Needed: the upper housing of a small servo, 100,000 a year. It closes the gear room and carries the whole servo in the aircraft. Sizes in mm; Z from the servo's base, X from its middle.

- Joint with the case below at Z 19.1, 27.8 x 12.8 outside. That case has 1.0 dowels at (−12.7, 2.9) and (12.7, −2.9), 2.8 high.
- Four 1.4 thread-forming screws at (±12.4, ±4.9) reach Z 23.4.
- Output at X −6.5: bearing 8 across, Z 27.1 to 29.1, side load up to 115 N; wheel 10.86 across, Z 21.6 to 26.95; shaft 5.1 at most above the bearing. A horn turns above Z 30.3: up to Z 33.3 only its hub, 8.8 across at most, and above that its arms.
- Gear pins end in this part: 1.2 at X 0.5, up to Z 29.45; 1.0 at X 6.9, up to Z 23.6. A 5.2 pinion turns on the first, up to Z 27.05, over a 10.5 wheel that ends at Z 21.15. The second's gear ends at Z 21.45.
- Rubber bushes: 4.7 seats at X ±17.6, open to the ends through 2.7 slots, in a 2 thick flange at Z 19.1.

The bearing's load should reach the mounts without crossing a joint, so the tabs and the bearing seat are one moulding, in PA6-GF30.

The seat is a full ring with a 0.9 mm wall, tied to both side walls and to the long pin's boss. Only 0.6 mm of roof would remain over the bearing, so a collar rises to Z 30.0 and makes it 0.9 mm. The long pin's socket would almost break through the roof as well; a round pip to Z 30.5 covers it.

Above the short pin nothing stands tall, so the roof there drops from 29.7 to 26.8 mm. A round boss bulges out of the higher part to clear the last pinion.

One dowel enters a round hole and the other a slot, so a small error in their spacing does not bind. The screws reach 4.3 mm into 1.2 mm pilots and form their own threads. Ribs 1.5 mm high stiffen the tabs where they leave the body.

CAD program (FreeCAD, mm):

```python
"""Top cover."""

import math

import FreeCAD as App
import Part
from FreeCAD import Vector

LENGTH, WIDTH, HEIGHT = 28.0, 13.0, 29.7
CORNER = 1.0
DRAFT = 0.5
UPPER_SEAM = 19.1
WALL, ROOF = 0.8, 1.0
LEAD_IN = 0.3
ROOM_CORNER, INNER_R = 0.4, 0.25
SCREW_X, SCREW_Y = 12.4, 4.9
POST_R = 1.6  # round each case screw
SCREW_PILOT = 1.2
DOWEL_X, DOWEL_Y, DOWEL_D, DOWEL_H, DOWEL_PLAY, DOWEL_SLOT, DOWEL_BOSS_R = 12.7, 2.9, 1.0, 2.8, 0.01, 0.1, 1.1
STAGE_3_CENTRES, STAGE_4_CENTRES = 6.4, 7.0
OUTPUT_X = -6.5
LONG_PIN_X = OUTPUT_X + STAGE_4_CENTRES
SHORT_PIN_X = LONG_PIN_X + STAGE_3_CENTRES
GEAR_2_TOP = 21.45
GEAR_3_TOP = 27.05
END_PLAY = 0.2
LONG_PIN_D, LONG_PIN_L, LONG_PIN_Z = 1.2, 15.5, 13.95
SHORT_PIN_D, SHORT_PIN_L, SHORT_PIN_Z = 1.0, 7.5, 16.1
PIN_BOSS_D = 2.8
PIN_FLOAT = 0.2
COVER_L, COVER_W = 27.9, 12.9
LOW_SHOULDER, LOW_DECK, HIGH_SHOULDER = 26.5, 26.8, 29.4
SHOULDER_R, FOOT_R = 0.35, 0.45
LOW_PANEL_END, LOW_PANEL_W = 13.15, 11.1
HIGH_PANEL_INSET, PANEL_CORNER, PANEL_EDGE = 0.5, 0.5, 0.12
BOSS_R = 3.35
PIP_D, PIP_TOP, PIP_EDGE, PIP_FOOT = 2.8, 30.5, 0.4, 0.12
COLLAR_D, COLLAR_TOP, COLLAR_FOOT = 7.8, 30.0, 0.25
SHAFT_HOLE = 6.2
TAB_SPAN, TAB_T = 40.2, 2.0
KEYHOLE_PITCH, KEYHOLE_D, KEYHOLE_SLOT, KEYHOLE_LIP = 35.2, 4.7, 2.7, 0.2
RIB_Y, RIB_W, RIB_CREST_W, RIB_H, RIB_FOOT, RIB_TIP, RIB_EDGE = 5.85, 1.4, 1.3, 1.5, 17.1, 16.5, 0.2
LABEL_X, LABEL_L, LABEL_W, LABEL_T, LABEL_CORNER, LABEL_MARGIN = 9.0, 5.6, 9.6, 0.1, 0.2, 0.1
SEAT_Z = GEAR_3_TOP + END_PLAY  # the mouth of the bearing's seat and of the long pin's socket
SEAT_WALL, SEAT_LEAD_IN, SEAT_TIE_W, PIN_TIE_W = 0.9, 0.2, 4.5, 0.9
BOSS_ROOM_R, PINION_ROOM_R = 2.5, 2.72
BEARING_D = 8.0
BEARING_W = 2.0
BEARING_Z = 27.1
BEARING_PLAY = 0.01
SCREW_PLACES = [(sx * SCREW_X, sy * SCREW_Y) for sx in (-1, 1) for sy in (-1, 1)]
DOWEL_PLACES = [(side * DOWEL_X, -side * DOWEL_Y) for side in (-1, 1)]
UP = Vector(0, 0, 1)


def drawn_in(height):
    """What a drafted wall leans in over that height."""
    return height * math.tan(math.radians(DRAFT))


def wire(outline, z, inset=0.0):
    """The outline at height z, moved in by the inset.

    An outline is a list of arcs (x, y, radius, from angle, to angle), joined by lines.
    It runs anticlockwise, so its clockwise arcs are hollow and grow with the inset.
    """
    arcs = []
    for x, y, r, start, end in outline:
        r += -inset if end > start else inset
        angles = [math.radians(a) for a in (start, (start + end) / 2, end)]
        arcs.append([Vector(x + r * math.cos(a), y + r * math.sin(a), z) for a in angles])
    edges = []
    for last, arc in zip(arcs[-1:] + arcs[:-1], arcs):
        if last[2].distanceToPoint(arc[0]) > 1e-6:
            edges.append(Part.LineSegment(last[2], arc[0]).toShape())
        edges.append(Part.Arc(*arc).toShape())
    return Part.Wire(edges)


def prism(outline, z, height, inset=0.0):
    return Part.Face(wire(outline, z, inset)).extrude(Vector(0, 0, height))


def drafted(outline, z_from, z_to):
    """The outline at z_from, carried to z_to with its walls leaning in."""
    return Part.makeLoft([wire(outline, z_from), wire(outline, z_to, drawn_in(z_to - z_from))], True, True)


def rectangle(length, width, corner, x=0.0):
    a, b = length / 2 - corner, width / 2 - corner
    return [
        (x + a, b, corner, 0, 90),
        (x - a, b, corner, 90, 180),
        (x - a, -b, corner, 180, 270),
        (x + a, -b, corner, 270, 360),
    ]


def slot(length, width, x, y):
    a = (length - width) / 2
    return [(x + a, y, width / 2, -90, 90), (x - a, y, width / 2, 90, 270)]


def both_halves(half):
    """The half outline and its copy, turned half round the origin."""
    return half + [(-x, -y, r, start + 180, end + 180) for x, y, r, start, end in half]


def room_outline(length, width, corner):
    """A room of the case, less its four screw posts."""
    end_x, end_y = length / 2 - corner, SCREW_Y - POST_R - corner
    side_x, side_y = SCREW_X - POST_R - corner, width / 2 - corner
    return both_halves([
        (end_x, end_y, corner, 0, 90),
        (SCREW_X, SCREW_Y, POST_R, 270, 180),
        (side_x, side_y, corner, 0, 90),
        (-side_x, side_y, corner, 90, 180),
        (-SCREW_X, SCREW_Y, POST_R, 360, 270),
        (-end_x, end_y, corner, 90, 180),
    ])


def tab_outline():
    """The mounting tabs with their keyholes, which are open to the ends."""
    corner_x, corner_y = TAB_SPAN / 2 - CORNER, COVER_W / 2 - CORNER
    keyhole_x, mouth_x = KEYHOLE_PITCH / 2, TAB_SPAN / 2 - KEYHOLE_LIP
    lip_y = KEYHOLE_SLOT / 2 + KEYHOLE_LIP
    lip_dx = math.sqrt((KEYHOLE_D / 2 + KEYHOLE_LIP) ** 2 - lip_y ** 2)
    a = math.degrees(math.atan2(lip_y, lip_dx))
    return both_halves([
        (corner_x, -corner_y, CORNER, 270, 360),
        (mouth_x, -lip_y, KEYHOLE_LIP, 0, 90),
        (keyhole_x + lip_dx, -lip_y, KEYHOLE_LIP, 90, 180 - a),
        (keyhole_x, 0, KEYHOLE_D / 2, 360 - a, a),
        (keyhole_x + lip_dx, lip_y, KEYHOLE_LIP, 180 + a, 270),
        (mouth_x, lip_y, KEYHOLE_LIP, 270, 360),
        (corner_x, corner_y, CORNER, 0, 90),
    ])


def turned(shape, x=0.0):
    """The shape, turned half round the upright axis at x."""
    return shape.rotated(Vector(x, 0, 0), UP, 180)


def socket(d, depth, lead_in=LEAD_IN / 2):
    """The room of a flat-bottomed hole with a lead-in, from z = 0 upward."""
    points = [(0, 0), (d / 2 + lead_in, 0), (d / 2, lead_in), (d / 2, depth), (0, depth), (0, 0)]
    section = Part.Face(Part.makePolygon([Vector(x, 0, z) for x, z in points]))
    return section.revolve(Vector(0, 0, 0), UP, 360)


def edges_at(shape, z):
    return [e for e in shape.Edges if abs(e.BoundBox.ZMin - z) < 1e-3 and abs(e.BoundBox.ZMax - z) < 1e-3]


def cove(r, x, z):
    """The section of a blend at the foot of a wall, which stands on the left of (x, z)."""
    points = [Vector(x, 0, z + r), Vector(x - r, 0, z + r), Vector(x - r, 0, z), Vector(x + r, 0, z)]
    m = r * (1 - math.sqrt(0.5))
    hollow = Part.Arc(points[3], Vector(x + m, 0, z + m), points[0]).toShape()
    return Part.Face(Part.Wire(Part.makePolygon(points).Edges + [hollow]))


def round_cove(r, x, wall_r, z):
    """A blend round the foot of a boss at x."""
    return turned(cove(r, x + wall_r, z).revolve(Vector(x, 0, 0), UP, 360), x)


def straight_cove(r, x, z, reach):
    return cove(r, x, z).translated(Vector(0, -reach, 0)).extrude(Vector(0, 2 * reach, 0))


tab_top = UPPER_SEAM + TAB_T
low_ceiling, high_ceiling = LOW_DECK - ROOF, HEIGHT - ROOF
seat_r, short_seat_z = BEARING_D / 2 + SEAT_WALL, GEAR_2_TOP + END_PLAY
boss_r = BOSS_R - drawn_in(LOW_DECK - UPPER_SEAM)

# the gear tower and the round boss over the last pinion
tower_outline = rectangle(LONG_PIN_X + COVER_L / 2, COVER_W, CORNER, (LONG_PIN_X - COVER_L / 2) / 2)
tower_h = HIGH_SHOULDER - UPPER_SEAM
boss = Part.makeCone(BOSS_R, BOSS_R - drawn_in(tower_h), tower_h, Vector(LONG_PIN_X, 0, UPPER_SEAM))
tower = drafted(tower_outline, UPPER_SEAM, HIGH_SHOULDER).fuse(turned(boss, LONG_PIN_X)).removeSplitter()
tower = tower.makeFillet(SHOULDER_R, edges_at(tower, HIGH_SHOULDER))
panel_h = HEIGHT - HIGH_SHOULDER
boss_panel = Part.makeCylinder(BOSS_R - HIGH_PANEL_INSET, panel_h, Vector(LONG_PIN_X, 0, HIGH_SHOULDER))
high_panel = prism(tower_outline, HIGH_SHOULDER, panel_h, HIGH_PANEL_INSET)
high_panel = high_panel.fuse(turned(boss_panel, LONG_PIN_X)).removeSplitter()
high_panel = high_panel.makeFillet(PANEL_EDGE, edges_at(high_panel, HEIGHT))
tower = tower.fuse(high_panel).removeSplitter()

ribs = []
for y in (-RIB_Y, RIB_Y):
    foot = wire(slot(2 * RIB_FOOT, RIB_W, 0, y), tab_top)
    crest = wire(slot(2 * RIB_TIP, RIB_CREST_W, 0, y), tab_top + RIB_H)
    rib = Part.makeLoft([foot, crest], True, True)
    rib = rib.makeFillet(RIB_EDGE, edges_at(rib, tab_top + RIB_H))
    ribs.append(rib.common(drafted(rectangle(TAB_SPAN, COVER_W, CORNER), UPPER_SEAM, HEIGHT)))

inside = room_outline(COVER_L - 2 * WALL, COVER_W - 2 * WALL, ROOM_CORNER)
room = drafted(inside, UPPER_SEAM, high_ceiling)
room = room.makeFillet(INNER_R, edges_at(room, high_ceiling))
low_side = Part.makeBox(LENGTH, 2 * WIDTH, HEIGHT - UPPER_SEAM, Vector(LONG_PIN_X - WALL, -WIDTH, UPPER_SEAM))
boss_room = Part.makeCylinder(BOSS_ROOM_R, HEIGHT - UPPER_SEAM, Vector(LONG_PIN_X, 0, UPPER_SEAM))
room = room.cut(low_side.cut(turned(boss_room, LONG_PIN_X)))
low_room = drafted(inside, UPPER_SEAM, low_ceiling)
low_room = low_room.makeFillet(INNER_R, edges_at(low_room, low_ceiling))
room = room.fuse(low_room.common(low_side)).removeSplitter()
pinion_room = Part.makeCylinder(PINION_ROOM_R, SEAT_Z - UPPER_SEAM, Vector(LONG_PIN_X, 0, UPPER_SEAM))
room = room.fuse(turned(pinion_room, LONG_PIN_X)).removeSplitter()
# the bearing's seat, a full ring that is tied to both walls and to the long pin's boss
seat_h = high_ceiling - SEAT_Z
seat = Part.makeCylinder(seat_r, seat_h, Vector(OUTPUT_X, 0, SEAT_Z)).multiFuse([
    Part.makeBox(SEAT_TIE_W, WIDTH, seat_h, Vector(OUTPUT_X - SEAT_TIE_W / 2, -WIDTH / 2, SEAT_Z)),
    turned(Part.makeCylinder(PIN_BOSS_D / 2, seat_h, Vector(LONG_PIN_X, 0, SEAT_Z)), LONG_PIN_X),
    Part.makeBox(PIN_BOSS_D, PIN_TIE_W, seat_h, Vector(LONG_PIN_X - PIN_BOSS_D, -PIN_TIE_W / 2, SEAT_Z)),
]).removeSplitter()
room = room.cut(seat)
# bosses for the short pin and the dowels
short_h, dowel_h = low_ceiling - short_seat_z, HEIGHT - UPPER_SEAM
room = room.cut(Part.makeCone(PIN_BOSS_D / 2, PIN_BOSS_D / 2 + drawn_in(short_h), short_h, Vector(SHORT_PIN_X, 0, short_seat_z)))
dowel_boss = Part.makeCone(DOWEL_BOSS_R, DOWEL_BOSS_R + drawn_in(dowel_h), dowel_h, Vector(*DOWEL_PLACES[1], UPPER_SEAM))
room = room.cut(dowel_boss).cut(turned(dowel_boss)).removeSplitter()

# label deck with its raised panel, and the gear tower
cover = drafted(rectangle(COVER_L, COVER_W, CORNER), UPPER_SEAM, LOW_SHOULDER)
cover = cover.makeFillet(SHOULDER_R, edges_at(cover, LOW_SHOULDER))
cover = cover.common(Part.makeBox(LENGTH, 2 * WIDTH, HEIGHT, Vector(OUTPUT_X, -WIDTH, 0)))  # the tower makes the other end
low_panel = prism(
    rectangle(LENGTH / 2, LOW_PANEL_W, PANEL_CORNER, LOW_PANEL_END - LENGTH / 4), LOW_SHOULDER, LOW_DECK - LOW_SHOULDER
)
low_panel = low_panel.makeFillet(PANEL_EDGE, edges_at(low_panel, LOW_DECK))
pip = Part.makeCylinder(PIP_D / 2, PIP_TOP - HEIGHT, Vector(LONG_PIN_X, 0, HEIGHT))
pip = pip.makeFillet(PIP_EDGE, edges_at(pip, PIP_TOP))
tab_cove = straight_cove(FOOT_R, COVER_L / 2 - drawn_in(TAB_T), tab_top, RIB_Y)
additions = [
    low_panel,
    tower,
    # blends at the foot of the boss and of the tower
    round_cove(FOOT_R, LONG_PIN_X, boss_r, LOW_DECK),
    straight_cove(FOOT_R, LONG_PIN_X - BOSS_R + boss_r, LOW_DECK, LOW_PANEL_W / 2 - PANEL_EDGE),
    # pip over the long pin, collar round the output
    pip,
    round_cove(PIP_FOOT, LONG_PIN_X, PIP_D / 2, HEIGHT),
    Part.makeCylinder(COLLAR_D / 2, COLLAR_TOP - HEIGHT, Vector(OUTPUT_X, 0, HEIGHT)),
    round_cove(COLLAR_FOOT, OUTPUT_X, COLLAR_D / 2, HEIGHT),
    # mounting tabs, their keyholes, root blends and ribs
    drafted(tab_outline(), UPPER_SEAM, tab_top),
    tab_cove,
    turned(tab_cove),
] + ribs
for addition in additions:
    cover = cover.fuse(addition).removeSplitter()

# recess for the label
label = rectangle(LABEL_L + 2 * LABEL_MARGIN, LABEL_W + 2 * LABEL_MARGIN, LABEL_CORNER, LABEL_X)
cover = cover.cut(prism(label, LOW_DECK - LABEL_T, LABEL_T))

# gear room, bearing seat, sockets of the pins and dowels, and screw pilots
bearing_depth = BEARING_Z + BEARING_W + BEARING_PLAY - SEAT_Z
long_depth = LONG_PIN_Z + LONG_PIN_L + PIN_FLOAT - SEAT_Z
short_depth = SHORT_PIN_Z + SHORT_PIN_L + PIN_FLOAT - short_seat_z
dowel_d, dowel_depth = DOWEL_D + DOWEL_PLAY, DOWEL_H + PIN_FLOAT
cuts = [
    room,
    socket(BEARING_D + BEARING_PLAY, bearing_depth, SEAT_LEAD_IN).translated(Vector(OUTPUT_X, 0, SEAT_Z)),
    Part.makeCylinder(SHAFT_HOLE / 2, COLLAR_TOP, Vector(OUTPUT_X, 0, SEAT_Z)),
    socket(LONG_PIN_D, long_depth, LEAD_IN).translated(Vector(LONG_PIN_X, 0, SEAT_Z)),
    socket(SHORT_PIN_D, short_depth).translated(Vector(SHORT_PIN_X, 0, short_seat_z)),
    Part.makeCylinder(dowel_d / 2, dowel_depth, Vector(*DOWEL_PLACES[0], UPPER_SEAM)),
    prism(slot(DOWEL_SLOT + dowel_d, dowel_d, *DOWEL_PLACES[1]), UPPER_SEAM, dowel_depth),
]
for x, y in DOWEL_PLACES:
    cuts.append(Part.makeCone(DOWEL_D / 2 + LEAD_IN / 2, DOWEL_D / 2 - LEAD_IN / 2, LEAD_IN, Vector(x, y, UPPER_SEAM)))
for x, y in SCREW_PLACES:
    depth = (low_ceiling if x > 0 else high_ceiling) - INNER_R - UPPER_SEAM
    place = Vector(x, y, UPPER_SEAM)
    cuts.append(Part.makeCone(SCREW_PILOT / 2, SCREW_PILOT / 2 - drawn_in(depth), depth, place))
    cuts.append(socket(SCREW_PILOT, 2 * LEAD_IN, LEAD_IN).translated(place))
for tool in cuts:
    cover = cover.cut(tool)

result = cover.removeSplitter()
Part.show(result)
```
